When a breaker's contacts open on a fault of up to 10 kA, the arc must leave them and run into a stack of splitter plates. This part guides one foot of the arc, and its other end carries the overload strip.

Positions in mm, X forward from the rail face, Y up from the lower end:
- Open contact: its back edge is at X 23.7 to 24, Y 57 to 60.
- Splitter plates: X 4.95 to 23.75, Y 22 to 37. The arc's other foot runs down in front of them, ours behind.
- Ceramic shields on both sides, 6 apart.
- Case: a foot seat at Y 20.45, and a fulcrum 2.2 in diameter at (15.5, 61.7).
- Overload strip: 4 wide, welded on top near (6.4, 69.1), falling 17° towards the front. A braid is welded below it.
- An M2 screw presses down there, and bends the end over the fulcrum to set the strip.

Yearly need: 1,000,000.

One strip of mild steel, 0.8 x 6 mm, does both jobs, and saves a separate bracket for the overload strip. It is blanked and bent in a progressive die, then copper-plated. Its width fills the space between the shields.

The knee stands with its face at X 21.4, about 2.3 mm behind the open contact, so the arc has only a short jump to make. From there the strip slopes back and down to X 3.3, and then drops straight behind the plates. The slope draws the arc out across the whole stack. The straight leg passes 1.25 mm from the first plate and runs below the last of the plates' height, to its seat.

Above the knee the strip runs back over the fulcrum and ends in a land 3.6 mm long, tilted 17° for the overload strip. DC01 is ductile, so the calibration screw can bend this end without cracking it. Load current only crosses the land, from braid to strip, so steel's resistance hardly matters.

The model, in build123d:

```python
"""Arc runner. X and Y run as in the brief, but from the middle of the foot's end, which stands at X 3.3, Y 20.5 there."""

from build123d import *

root, root_l = Pos(6.4, 69.1) * Rot(0, 0, -17), 3.6  # the runner's end, which carries the bimetal
runner_path = [(3.3, 20.5), (3.3, 41), (21, 57), (21, 60), root.position, (root * Pos(-root_l, 0)).position]
bend_r = 0.8
runner_t = 0.8
strip_w = 6
path = runner_path
t = runner_t
width = strip_w
r = bend_r

with BuildPart() as p:
    with BuildLine() as centre:
        FilletPolyline(*[Vector(v) - path[0] for v in path], radius=(r + 0.5) * t)
    with BuildSketch(Plane((0, 0), x_dir=(0, 0, 1), z_dir=Vector(path[1]) - path[0])):
        Rectangle(width, t)
    sweep(path=centre.wire())

result = p.part
```
